Design the hand lever that locks a folding drone arm. Datum: its pivot, x toward the grip, y away from the arm.

It turns on a 6 mm shoulder screw between cheeks 58.1 mm apart, with a 1.6 mm washer at each side. At x = 118.9 it holds an 8 mm pin, 17 mm long, for a link 6 mm across flats that lies back toward the pivot. The link's other end is pinned at x = 37.9, y = 3.3 in a lug on the arm, 23 mm wide, which stands in the shut lever up to y = 11.3. As the arm folds, the link turns 150° in the lever, out on the tube's side and on toward the grip. The head of its M4 cap screw, 7 mm across, reaches 7 mm beyond the pin's axis and turns with it. The link pushes with up to 980 N. Shut, the lever must come to rest on the arm, a 50 mm tube whose axis passes 42 mm below the pivot and closes on the lever by 1.2°.

Near the grip it houses a 6 mm thick catch on a 3 mm pin at x = 157, a 5 mm spring at x = 146 that pushes the catch toward the tube, and a 6 x 4 mm magnet at x = 136, close to the tube. The catch hooks a keeper on the tube, and is freed by its button, which stands out of the lever's back. Hands pull with 100 N, often in wet gloves. 4,000 a year.

Link, lug and spring have to disappear into the lever, and the catch too but for its hook and button, so it is a channel open toward the tube. Its back is also open round the pivot, at the link pin, where the link's screw goes in and turns, and at the catch, for the button. It is 44 mm wide at the pivot and narrows to 17.4 mm at the link pin, where a 17 mm pin sits just inside the flanks. Each wall there is almost 5 mm thick and takes 490 N, about 13 MPa under the pin.

The 14 mm hub is 54.6 mm long. With both washers that leaves 0.3 mm of play between the cheeks.

A saddle at x = 131 to 147 is hollowed to the tube's 50 mm and forms the stop. The magnet sits in it, so it comes close to the tube only when the lever is shut. A small spigot centres the spring.

Die-cast A380 gives channel, saddle and spigot in one shot, with 1.5° of draft on the flanks. All four holes run parallel to the pivot, so one jig drills them. The lever reaches 178 mm from the pivot.

CAD program (CadQuery, mm):

```python
"""Lock handle."""

from math import atan2, cos, degrees, hypot, radians, sin
import cadquery as cq

DRAFT = 1
POCKET_DRAFT = 4
SPRING_PIN_D = 3
FAR = 900  # reach of cutting bodies
ARM_OFFSET = 20
TUBE_D = 50
HANDLE_PIVOT, LUG_PIN = (60, 62), (98, 64.5)
PIN_D = 8
PIN_FLAT = 3
STUD_LENGTH = 72
STUD_FREE = 3  # thread left open, for 1.5 mm of setting each way
LINK = STUD_LENGTH + STUD_FREE + 2 * PIN_FLAT
LINK_ANGLE = -3.5
HANDLE_PIN = (LUG_PIN[0] + LINK * cos(radians(LINK_ANGLE)), LUG_PIN[1] + LINK * sin(radians(LINK_ANGLE)))
HANDLE_REACH = hypot(HANDLE_PIN[0] - HANDLE_PIVOT[0], HANDLE_PIN[1] - HANDLE_PIVOT[1])
HANDLE_ANGLE = degrees(atan2(HANDLE_PIN[1] - HANDLE_PIVOT[1], HANDLE_PIN[0] - HANDLE_PIVOT[0]))
HANDLE_BORE, HUB_D, HUB_Z = 6.05, 14, 27.3
HANDLE_SIDE = [(-12, 22), (14, 22), (104, 8.7), (160, 8.7), (166, 11), (182, 11)]  # x, half height
HANDLE_ROOM = [(-14, 18.8), (14, 18.8), (104, 4.4), (149.5, 4.4), (151, 4.1), (184, 4.1)]
HANDLE_TIP = [(164, 0), (168, 2.5), (178, 2.5)]
HANDLE_ROOF = 4.8
HANDLE_PLAN = [(-8.7, 0), (-7.5, -7.5, 6), (128, -7.5, 3), (131, -17), (147, -17), (149, -5), (161, -5, 3), *HANDLE_TIP, (177.9, 6.5, 1.5),
               (160, 8, 20), (119, 8, 30), (52, 15.5, 30), (16, 15.5, 20), (-7.5, 8, 6)]
HANDLE_FLOOR = [(-16, 20), (9, 20), (10, 10.5), (17, 12.5), (52, 12.5), (109, 5.8), (110, 20), (138.5, 20), (139.5, HANDLE_ROOF), (149, HANDLE_ROOF),
                (150, 20), (167.5, 20), (168.5, 2), (186, 2)]
CATCH_X = 157
CATCH_SPRING_X = -11
SPIGOT = (3.7, 1.5)
MAGNET_HOLE = 6.1
MAGNET_AT = (136, -9.5, -4.3)


def plan(points):
    """A polygon over the full width of the handle; a third number rounds that corner."""
    sketch = cq.Sketch().polygon([p[:2] for p in [*points, points[0]]])
    for x, y, r in (p for p in points if len(p) == 3):
        sketch = sketch.vertices(cq.selectors.NearestToPointSelector((x, y, 0))).fillet(r).reset()
    return cq.Workplane("XY", origin=(0, 0, -HUB_Z)).placeSketch(sketch).extrude(2 * HUB_Z)


def about_x(half):
    return [*half, *[(x, -y) for x, y in reversed(half)]]


def handle_room():
    low = min(p[1] for p in HANDLE_PLAN) - 1
    room = (
        cq.Workplane(cq.Plane(origin=(0, low, 0), xDir=(1, 0, 0), normal=(0, 1, 0)))
        .polyline(about_x(HANDLE_ROOM))
        .close()
        .extrude(-2 * low, taper=1.5)
    )
    return room.intersect(plan([*HANDLE_FLOOR, (HANDLE_FLOOR[-1][0], low), (HANDLE_FLOOR[0][0], low)]))


def handle_casting():
    tube = (
        cq.Workplane("YZ")
        .circle(TUBE_D / 2)
        .extrude(FAR)
        .translate((-HANDLE_PIVOT[0], ARM_OFFSET - HANDLE_PIVOT[1], 0))
        .rotate((0, 0, 0), (0, 0, 1), -HANDLE_ANGLE)
    )
    hub_ends = (
        cq.Workplane("XZ")
        .rect(2 * HUB_D, 2 * HUB_Z)
        .extrude(HUB_D, taper=DRAFT)
        .mirror("XZ", union=True)
    )
    hub = cq.Workplane("XY").cylinder(2 * HUB_Z + 2, HUB_D / 2).intersect(hub_ends)
    spigot = (
        cq.Workplane("XZ", origin=(CATCH_X + CATCH_SPRING_X, HANDLE_ROOF, 0))
        .circle(SPIGOT[0] / 2)
        .extrude(SPIGOT[1], taper=POCKET_DRAFT)
    )
    return (
        cq.Workplane("XZ")
        .polyline(about_x(HANDLE_SIDE))
        .close()
        .extrude(20, taper=1.5)
        .mirror("XZ", union=True)
        .intersect(plan(HANDLE_PLAN))
        .union(hub)
        .cut(handle_room())
        .union(spigot)
        # The saddle lies on the tube, and is the stop past dead centre.
        .cut(tube)
    )


part = handle_casting()
for at, d in (((0, 0), HANDLE_BORE), ((HANDLE_REACH, 0), PIN_D), ((CATCH_X, 0), SPRING_PIN_D), (MAGNET_AT[:2], MAGNET_HOLE)):
    part = part.cut(cq.Workplane("XY").center(*at).cylinder(2 * HUB_Z + 2, d / 2))

result = part
```
